Please design the lower half of a clear bench chamber that dries samples under full vacuum for weeks. We need 5,000 a year. It sees water vapour and knocks, but no solvents.

Datum: the upright axis and the joint's mid-plane.

- **Lid:** its flat face lands 2 mm above the datum with 5.2 kN. Its skirt hangs outside: a 20° cone, radius 134.2 mm at that face and 135.7 mm at 2 mm below the datum. Allow 1.8 mm of radial play.
- **Seal:** silicone O-ring, 250 × 5 mm, squeezed 18 to 30%, staying in the bowl.
- **Shelf:** loose disc, 232 × 3 mm, underside 57 mm below the datum, 20 N. Its holes reach radius 89.5 mm. Vessels 40 mm wide may stand at its edge.
- **Valve:** level G1/8 parallel stud, 26 mm below the datum, tightened to 1.4 N m. Its 16 mm sealing ring seats 138 mm from the axis.

The bowl stands on the bench and holds 1 litre of desiccant under the shelf.

Weeks of outside pressure on a clear, knock-proof vessel point to polycarbonate in a rounded form. It is injection moulded, which the volume supports.

- **Wall:** 4 mm on a 125 mm radius gives 0.101 × 125 / 8 = 1.6 MPa.
- **Floor:** a flat 4 mm floor inside the 163 mm foot ring would see about 30 MPa, so it is crowned by 15 mm.
- **Joint:** a 3.8 mm deep groove squeezes the cord 24%. Its inner wall backs the ring against the vacuum, and the lid lands on the flat beside it. The step outside follows the skirt's 20° cone.
- **Ribs:** six, starting at radius 101.5 mm, clear of the shelf's holes. They support the rim out to 100 mm between ribs, beyond the centre of a 40 mm vessel at the wall. They are 2 mm thick at the top and under 3 mm at the foot, which limits sink marks.
- **Valve boss:** 18 mm across, formed by a side slide, then drilled and tapped. The slide carries an 8 mm core pin, since a solid boss would sink and form voids; this leaves 5 mm of wall around the hole. Only the boss's root is rounded, so its face is flat over the full 18 mm, 1 mm beyond the sealing ring all round.

CAD program (CadQuery, mm):

```python
"""Bowl, drawn upside down: Z runs down from the joint's mid-plane."""

import math
import cadquery as cq

SHELL_R, SPHERE_Z, HALF_H = 125, 26, 141
WALL, DRAFT = 4, 1
RING_R, RING_T, RING_H = 81.5, 3, 22
CROWN_H, KNUCKLE_R = 15, 10  # crowned floor: a flat one thin enough to mould would be overstressed by the vacuum
FLANGE_R, FLANGE_H, LEAN, BLEND, EDGE = 136.5, 6, 0.2, 2, 0.7
SKIRT_H, RIM_GAP = 4, 0.5
STEP_R = 132.4
STEP_H = 2
STEP_ANGLE = 20
SEAL_D = 250
GROOVE_W = 6.5
GROOVE_H = 3.8
RIBS, RIB_R, RIB_Z, RIB_T, RIB_H, RIB_DRAFT = 6, 101.5, 57, 2, 40, 0.6
BOWL_RIB_ANGLE = 22
BOSS_D, BOSS_X, BOSS_Z, BOSS_L = 18, 138, 26, 15
SLOPE, STEP_SLOPE = math.tan(math.radians(DRAFT)), math.tan(math.radians(STEP_ANGLE))
CROWN_R = (RING_R ** 2 + CROWN_H ** 2) / (2 * CROWN_H)
CROWN_Z = SPHERE_Z + math.sqrt(SHELL_R ** 2 - RING_R ** 2) + CROWN_H
LID_RIM_Z = STEP_H - SKIRT_H
BOWL_RIM_Z = RIM_GAP - LID_RIM_Z
BOSS = cq.Plane((-BOSS_X, 0, BOSS_Z), (0, 0, 1), (1, 0, 0))
BOSS_FACE = cq.Plane((-BOSS_X, 0, BOSS_Z), (0, 0, 1), (-1, 0, 0))
G18_D = 9.728
BOSS_MOUTH = 10.2
CHAMFER = 0.4


def over(x, z, r):
    """Point at x on the upper half of a circle of radius r about (0, z)."""
    return x, z + math.sqrt(r ** 2 - x ** 2)


def mouth(inset):
    """Point where the drafted mouth runs into the sphere."""
    r, angle = SHELL_R - inset, math.radians(DRAFT)
    return r * math.cos(angle), SPHERE_Z + r * math.sin(angle)


def ring_foot(x, slope, z, r):
    """Point where a side of the ring, at x on top, meets a circle of radius r about (0, z)."""
    a = x + slope * (HALF_H - z)
    rise = (a * slope + math.sqrt((1 + slope ** 2) * r ** 2 - a ** 2)) / (1 + slope ** 2)
    return a - slope * rise, z + rise


def dome(inset):
    """Half section of all that lies inset or more under a shell's skin: drafted mouth, sphere and crown."""
    sphere_r, crown_r, crown_mid = SHELL_R - inset, CROWN_R - inset, CROWN_Z - CROWN_R
    gap = SPHERE_Z - crown_mid
    rise = (crown_r ** 2 - sphere_r ** 2 + gap ** 2) / (2 * gap)
    knuckle_x = math.sqrt(crown_r ** 2 - rise ** 2)
    x, z = mouth(inset)
    outline = (
        cq.Workplane()
        .moveTo(0, -STEP_H)
        .lineTo(x + (z + STEP_H) * SLOPE, -STEP_H)
        .lineTo(x, z)
        .threePointArc(over((x + knuckle_x) / 2, SPHERE_Z, sphere_r), (knuckle_x, crown_mid + rise))
        .threePointArc(over(knuckle_x / 2, crown_mid, crown_r), (0, CROWN_Z - inset))
        .close()
    )
    return cq.Sketch().face(outline.val())


def turn(section):
    """Solid of revolution about the Z axis."""
    return cq.Workplane("XZ").placeSketch(section).revolve(360, (0, 0, 0), (0, 1, 0))


def shell(joint, rib_angle, ports):
    """The bowl before its seal groove is cut; joint is the flange's face, from its rim inward."""
    ring_z = HALF_H - RING_H
    nearest = cq.selectors.NearestToPointSelector

    # Shelf ribs
    rib_l = SHELL_R - RIB_R
    growth = 2 * RIB_H * math.tan(math.radians(RIB_DRAFT))
    rib = (
        cq.Workplane("XY", origin=(rib_l / 2, 0, 0))
        .rect(rib_l, RIB_T)
        .workplane(offset=RIB_H)
        .rect(rib_l + growth, RIB_T + growth)
        .loft(ruled=True)
        .val()
    )
    ribs = (
        cq.Workplane("XY", origin=(0, 0, RIB_Z))
        .polarArray(RIB_R, rib_angle, 360, RIBS)
        .eachpoint(lambda place: rib.moved(place))
        .combine()
        .intersect(turn(dome(WALL / 2)))
    )

    # Wall, flange and ring
    x, z = mouth(0)
    flange_x = FLANGE_R - FLANGE_H * SLOPE
    fall = LEAN / (flange_x - SHELL_R)
    root_x = (x + (z - FLANGE_H - fall * SHELL_R) * SLOPE) / (1 - fall * SLOPE)
    root_z = FLANGE_H - fall * (root_x - SHELL_R)
    crown_mid = CROWN_Z - CROWN_R
    ring_outside = ring_foot(RING_R, SLOPE, SPHERE_Z, SHELL_R)
    ring_inside = ring_foot(RING_R - RING_T, -SLOPE, crown_mid, CROWN_R)

    outline = cq.Workplane().moveTo(*joint[-1])
    for point in joint[-2::-1]:
        outline = outline.lineTo(*point)
    outline = (
        outline
        .lineTo(flange_x, FLANGE_H - LEAN)
        .lineTo(root_x, root_z)
        .lineTo(x, z)
        .threePointArc(over((x + RING_R) / 2, SPHERE_Z, SHELL_R), ring_outside)
        .lineTo(RING_R, HALF_H)
        .lineTo(RING_R - RING_T, HALF_H)
        .lineTo(*ring_inside)
        .threePointArc(over(RING_R / 2, crown_mid, CROWN_R), (0, CROWN_Z))
        .close()
    )
    section = (
        cq.Sketch()
        .face(outline.val())
        .vertices(nearest((SHELL_R, FLANGE_H, 0)))
        .fillet(BLEND)
        .reset()
        .vertices(nearest((FLANGE_R, FLANGE_H, 0)))
        .chamfer(EDGE)
        .reset()
        .vertices(cq.selectors.BoxSelector((WALL, ring_z, -1), (SHELL_R, HALF_H + 1, 1)))
        .chamfer(EDGE)
        .reset()
    )
    cavity = (
        dome(WALL)
        .vertices(nearest((RING_R - RING_T, ring_z - WALL, 0)))
        .fillet(KNUCKLE_R)
        .reset()
    )
    part = turn(section).cut(turn(cavity)).union(ribs)

    # Valve boss with the G1/8 port
    boss = cq.Workplane(BOSS).circle(BOSS_D / 2).extrude(BOSS_L, taper=-DRAFT)
    boss_root = cq.selectors.BoxSelector(
        (-SHELL_R - WALL / 2, -BOSS_D, BOSS_Z - BOSS_D),
        (-SHELL_R + WALL / 2, BOSS_D, BOSS_Z + BOSS_D),
        boundingbox=True,
    )
    part = part.union(boss).edges(boss_root).fillet(BLEND / 2)
    if ports:
        part = (
            part.copyWorkplane(cq.Workplane(BOSS_FACE))
            .pushPoints([(0, 0)])
            .cskHole(G18_D, BOSS_MOUTH, 90, BOSS_L + WALL)
        )
    return part


ports = True

foot_r = STEP_R + (STEP_H + BOWL_RIM_Z) * STEP_SLOPE
groove = (
    cq.Sketch()
    .push([((SEAL_D + GROOVE_W) / 2, GROOVE_H / 2 - STEP_H)])
    .trapezoid(GROOVE_W + LEAN, GROOVE_H, 90 - 2 * DRAFT)
    .reset()
    .vertices(">Y")
    .chamfer(CHAMFER)
    .reset()
)
bowl = shell(
    [(FLANGE_R, BOWL_RIM_Z), (foot_r, BOWL_RIM_Z), (STEP_R, -STEP_H), (0, -STEP_H)], BOWL_RIB_ANGLE, ports
).cut(turn(groove))

result = bowl
```
